The drone's flight electronics need one removable carrier inside the body. Measure from the aircraft's centre, x to the side and y to the tail.

Four M3 standoffs support it at (±42, 0) and (0, ±42). The units are taped on top:

- flight controller, 42 x 64 mm, in the middle
- two inertial units, 34 x 26.5 mm, at (-82, ±14.5)
- radio, 48 x 68 mm, at (82, 0)
- two satellite receivers, 50 mm in diameter, at (0, ±82)

Together they weigh about 0.3 kg. Leads come up from a board below at (12, ±44), through 12 mm grommets made for a 2.5 mm panel.

Arm clamps stand at the same height on the 45 degree lines, with their nearest corners at (36, 76) and (76, 36) in each quarter. Cover bosses begin at x = ±110. The rotors turn at up to 5,000 rpm with two blades each, and the inertial units must not ring with them. One per aircraft, 200 a year.

The clamps leave free a cross, not a square. I make each bar 58 mm wide and 212 mm long, which keeps 7 mm from the clamps' corners and 4 mm from the cover bosses. The radio overhangs its bar by 5 mm a side, and that does no harm.

Everything lies on one level, so the tray is a flat laser-cut sheet with no bends. 7075 aluminium, 2.5 mm thick, suits the grommets and gives stiffness where it counts: the outer units sit 40 mm beyond their standoffs, and bending stiffness grows with the cube of thickness. Two blades at up to 5,000 rpm excite it at any frequency up to 167 Hz, so its resonance has to be tested with the units on.

The standoff holes are 3.4 mm, and their screw heads lie outside the flight controller's outline. Two 12 mm holes take the grommets. All corners have a 4 mm radius, including the inner ones, where the bars meet and a sharp corner would concentrate stress. Bending itself is highest at the standoffs, 13 mm further out.

CAD program (CadQuery, mm):

```python
"""Avionics tray."""

import cadquery as cq

CLEAR = {2.2: 2.5, 3: 3.4, 4: 4.5, 5: 5.5}
BOARD_HOLES = [(42, 0), (0, 42), (-42, 0), (0, -42)]
HEADER_AT = (12, 44)
TRAY_WAYS = [(HEADER_AT[0], side * HEADER_AT[1]) for side in (1, -1)]
TRAY_T = 2.5
TRAY_W = 58
TRAY_REACH = 106
TRAY_WAY = 12

plate = (
    cq.Workplane("XY")
    .rect(2 * TRAY_REACH, TRAY_W)
    .extrude(TRAY_T)
    .union(cq.Workplane("XY").rect(TRAY_W, 2 * TRAY_REACH).extrude(TRAY_T))
    .edges("|Z")
    .fillet(4)
    .faces(">Z")
    .workplane(origin=(0, 0, 0))
    .pushPoints(BOARD_HOLES)
    .hole(CLEAR[3])
    .pushPoints(TRAY_WAYS)
    .hole(TRAY_WAY)
)

result = plate
```
